The rod carries an air cylinder's force from piston to tool. Distances run rearward from its front shoulder.

- Tool: M12 x 1.25, 24 mm long, ahead of the shoulder; held by a 13 mm spanner.
- Bush bore 16 mm, with a lip seal fitted over the rod's front end. With the rod in, the cylinder's nose begins at 10 mm.
- Piston socket: two flats 14.5 mm apart from 294.3 to 300 mm, then a 13.5 mm bore to a floor at 323 mm. An M8 screw enters 14 mm through that floor, and an O-ring 11 x 1.5 mm must seal in the bore.
- Loads: 1,257 N push; 1.2 N m of twist; 30 N across the tip, 307 mm from the bush.
- Filtered air inside, damp air outside.
- 2,000 a year.

Outside air and a sliding seal call for a hard, smooth, stainless surface, so I use ground 420 bar, bought hardened and tempered to about 30 HRC: annealed bar would be soft, and at 30 HRC it can still be turned, milled and tapped. Both ends are turned, the flats milled, and the body finish ground to 15.95 mm and polished. That leaves 0.05 mm in the bush. The 30 N side load bends the rod with 9.2 N m, only 23 MPa.

The spanner flats and their 30° ramps end 9 mm behind the shoulder, so they stay 1 mm outside the nose. The seal meets them only at assembly, when the ramps and a tapered shoulder lift its lip.

At the rear, flats 14.48 mm across carry the twist. The 13.48 mm tail is 23.3 mm long, so its end lands on the socket's floor while the shoulder behind the flats stays 0.3 mm clear; the screw then clamps end to floor. The O-ring's groove lies 18 mm from that end, beyond the 17 mm of M8 thread, and its 11.1 mm root squeezes the cord by 20%.

The model, in build123d:

```python
"""Rod."""

from math import radians, tan
from build123d import *

STROKE, OVERTRAVEL = 250, 1  # the stroke holds +2/0 as ISO 15552
TRAVEL = STROKE + OVERTRAVEL  # from stop to stop
LEAD_ANGLE = 30
BARREL_L = 288
EDGE, LEAD = 0.3, 0.5  # broken edges; lead-in chamfers
DRILL_POINT = 140
CAP_L = 34
SPIGOT_L = 5
GLAND_W = 2
STOP_Z = (BARREL_L - 2 * SPIGOT_L - TRAVEL) / 2  # the buffer's face
SLEEVE_L = 28
SLEEVE_Z = STOP_Z + SLEEVE_L
SLEEVE_BORE_D = 13.5
FLOOR_Z = 10.5
KEY_AF = 14.5
KEY_DEPTH = 8
M8 = 8
M8_CORE = 6.8
M8_SINK = 8.4
ROD_D, ROD_PLAY = 16, 0.05
ROD_OUT = 30  # shoulder ahead of the cap when retracted, as ISO 15552
ROD_THREAD = 12
ROD_THREAD_L = 24
ROD_RELIEF_D, ROD_RELIEF_W, ROD_TIP_CHAMFER = 10.2, 2.5, 1
ROD_LEAD, KEY_LEAD = 1.5, 1  # lengths of the lead-ins for the rod seal and the key
FLATS_AF, FLATS_L, FLATS_R = 13, 6.5, 3.5  # each flat runs out in a blended ramp, which the seal's lip climbs
TAIL_PLAY = 0.02  # in the sleeve's bore and across the key
TAIL_D, TAIL_L = SLEEVE_BORE_D - TAIL_PLAY, SLEEVE_Z - KEY_DEPTH - FLOOR_Z + EDGE
TAIL_FLATS_AF = KEY_AF - TAIL_PLAY
TAIL_GLAND_D, TAIL_GLAND_AT = 11.1, 18  # O-ring groove, beyond the piston screw's tip
ROD_TAP_DEPTH, ROD_DRILL_DEPTH = 17, 21
REAR_X = CAP_L + BARREL_L
PISTON_X = REAR_X - SPIGOT_L - STOP_Z
ROD_L = PISTON_X - FLOOR_Z + ROD_OUT  # shoulder to rear end
TAIL_Z = ROD_L - TAIL_L
LEAD_SLOPE = tan(radians(LEAD_ANGLE))
UP = (Align.CENTER, Align.CENTER, Align.MIN)
DOWN = (Align.CENTER, Align.CENTER, Align.MAX)


def point_length(d):
    """Height of a drill's cone."""
    return d / 2 / tan(radians(DRILL_POINT / 2))


def section(points):
    """A half section from (radius, height) corners, to revolve about Z."""
    with BuildSketch(Plane.XZ) as half:
        Polygon(*points, align=None)
    return half.sketch


def drilling(d, depth):
    """A drilled hole with its point, from z = 0 down."""
    with BuildPart() as hole:
        revolve(section([(0, 0), (0, -depth - point_length(d)), (d / 2, -depth), (d / 2, 0)]), Axis.Z)
    return hole.part


def sunk_bore(d, depth, mouth):
    """A flat-bottomed bore or plain thread with a 90 degree countersink, from z = 0 down."""
    with BuildPart() as hole:
        revolve(section([(0, 0), (0, -depth), (d / 2, -depth), (d / 2, (d - mouth) / 2), (mouth / 2, 0)]), Axis.Z)
    return hole.part


def flat_pair(across, lead=0):
    """What two opposite flats take off the rod, from a shoulder at z = 0 up to their ramps."""
    y, out = across / 2, ROD_D / 2 + 1
    entry = [(y - EDGE, 0), (y, lead)] if lead else [(y, 0)]
    with BuildPart() as flats:
        with BuildSketch(Plane.YZ) as side:
            Polygon(*entry, (y, FLATS_L), (out, FLATS_L + (out - y) / LEAD_SLOPE), (out, 0), align=None)
            fillet(side.vertices().sort_by(Axis.Y)[-2], FLATS_R)
        extrude(amount=ROD_D / 2, both=True)
        mirror(about=Plane.XZ)
    return flats.part


r = (ROD_D - ROD_PLAY) / 2
with BuildPart() as rod:
    Cone(r - ROD_LEAD * LEAD_SLOPE, r, ROD_LEAD, align=UP)
    with Locations((0, 0, ROD_LEAD)):
        Cylinder(r, TAIL_Z - ROD_LEAD, align=UP)
    chamfer(rod.edges().group_by(Axis.Z)[-1], LEAD)
    Cylinder(TAIL_D / 2, ROD_L, align=UP)
    chamfer(rod.edges().group_by(Axis.Z)[-1], EDGE)
    Cylinder(ROD_RELIEF_D / 2, ROD_RELIEF_W, align=DOWN)
    with Locations((0, 0, -ROD_RELIEF_W)):
        Cylinder(ROD_THREAD / 2, ROD_THREAD_L - ROD_RELIEF_W, align=DOWN)
    chamfer(rod.edges().group_by(Axis.Z)[0], ROD_TIP_CHAMFER)
    # Spanner flats, the flats that key it to the piston, and the O-ring groove
    add(flat_pair(FLATS_AF), mode=Mode.SUBTRACT)
    with Locations(Plane((0, 0, TAIL_Z), x_dir=(1, 0, 0), z_dir=(0, 0, -1))):
        add(flat_pair(TAIL_FLATS_AF, KEY_LEAD), mode=Mode.SUBTRACT)
    with BuildSketch(Plane.XY.offset(ROD_L - TAIL_GLAND_AT)):
        Circle(r)
        Circle(TAIL_GLAND_D / 2, mode=Mode.SUBTRACT)
    extrude(amount=GLAND_W / 2, both=True, mode=Mode.SUBTRACT)
    with Locations((0, 0, ROD_L)):
        add(drilling(M8_CORE, ROD_DRILL_DEPTH), mode=Mode.SUBTRACT)
        add(sunk_bore(M8, ROD_TAP_DEPTH, M8_SINK), mode=Mode.SUBTRACT)

result = rod.part
```
